- One leg shape for both the front and middle pairs of a shaking toy insect; 1,200,000 a year.
- Datum: on the axis of an upright hole in a plastic boss of 1.45 mm radius, at the level where the leg heads outward.
- Hole: 0.55 mm wide from 1.6 to 4.6 mm above the datum. Below that a slot 0.82 mm wide opens downward and to one side; its roof is 0.3 mm above the datum and turns into the hole at 0.9 mm radius.
- Front pair: touches the floor about 13.5 mm out and 9.9 mm down. The floor there rises outward by 6 degrees.
- Middle pair: must hang clear of a floor 12 mm down that falls away outward by 6 degrees.
- Handling puts 1 N on the foot, and the leg must spring back.
- Children touch the ends.

A springy leg that fits a 0.55 mm hole is a job for wire. I take 0.6 mm stainless spring steel 301, so the stub presses in 0.05 mm tight. At 1 N the moment where the leg leaves the boss is about 12 N mm with the load where the foot stands, and 15.3 N mm at the outer side of the ring on its end. 15.3 / 0.0212 = 720 MPa, well inside what spring-hard wire returns from.

A wire former bends it in one plane: stub 4.5 mm, thigh 10, shin 10 and foot 3, measured between corners, and then a ring. All three bends and the ring have a 1.2 mm centre-line radius, so the inside of the first is 0.9 mm and beds on the slot's roof. The stub ends 0.1 mm below the hole's top.

The shin slants 14 degrees outward and brings the ankle bend to the floor at the place asked. The toe rises 7 degrees to lie along the floor in front. In the middle the same leg hangs about 3.4 mm clear. Both ends get a 0.1 mm chamfer, which serves the press but not fingers. A foot that ended in a stiff 0.6 mm wire would still enter the 1.02 by 1.15 mm slot of the gauge for sharp points on toys, and not be fit for children to touch. So the wire runs on 6.4 mm past the foot's end and rolls upward, 290 degrees and a last 0.3 mm straight, until the cut end is 0.14 mm from the foot. That makes a ring 3 mm across, whose rim sinks at most 0.2 mm into the slot, short of the gauge's sensing head at 0.38 mm. The ring clears the shin by 1.3 mm and reaches no lower than the foot.

CAD program (build123d, mm):

```python
"""Short leg."""

import math
from build123d import *

WIRE_D, WIRE_BEND_R, WIRE_CHAMFER = 0.6, 1.2, 0.1
STUB_L = 4.5
FOOT_L = 3
RING_ANGLE, RING_TAIL = 290, 0.3  # the foot's end rolls up into a ring, which turns the cut end away from fingers
SHORT_LEG = (10, 10, 14, 7)  # thigh, shin, the shin's slant, the toe's rise


def tan(angle):
    return math.tan(math.radians(angle))


def wire_path(start, heading, toward, moves):
    """Centre line of a bent wire, and where and how it ends. Moves: ("FEED", length), ("TURN", angle), ("BEND", angle, radius)."""
    at, heading, toward, edges = Vector(start), Vector(heading), Vector(toward), []
    for word, size, *radius in moves:
        if word == "FEED":
            edges.append(Edge.make_line(at, at + heading * size))
        elif word == "TURN":
            toward = toward.rotate(Axis((0, 0, 0), heading), size)
        else:
            spindle = Axis((0, 0, 0), heading.cross(toward))
            edges.append(Edge.make_tangent_arc(at, heading, at + (toward - toward.rotate(spindle, size)) * radius[0]))
            heading, toward = heading.rotate(spindle, size), toward.rotate(spindle, size)
        at = edges[-1] @ 1 if edges else at
    return edges, at, heading, toward


def bent_wire(d, start, heading, toward, moves, end_chamfer):
    path = Wire(wire_path(start, heading, toward, moves)[0])
    with BuildPart() as wire:
        with BuildSketch(Plane(start, z_dir=heading)):
            Circle(d / 2)
        sweep(path=path)
        chamfer([face.edge() for face in wire.faces().filter_by(GeomType.PLANE)], end_chamfer)
    return wire.part


def leg_route(thigh, shin, slant, rise):
    """Start, heading, first bend's side and moves of a leg whose hip is the origin."""
    bends = [90, 90 - slant, 90 - slant + rise]
    hip, knee, ankle = [WIRE_BEND_R * tan(angle / 2) for angle in bends]
    moves = [("FEED", STUB_L - hip), ("BEND", bends[0], WIRE_BEND_R), ("FEED", thigh - hip - knee), ("TURN", 180), ("BEND", bends[1], WIRE_BEND_R),
             ("FEED", shin - knee - ankle), ("TURN", 180), ("BEND", bends[2], WIRE_BEND_R), ("FEED", FOOT_L - ankle),
             ("BEND", RING_ANGLE, WIRE_BEND_R), ("FEED", RING_TAIL)]
    return (0, 0, STUB_L), (0, 0, -1), (1, 0, 0), moves


result = bent_wire(WIRE_D, *leg_route(*SHORT_LEG), WIRE_CHAMFER)
```
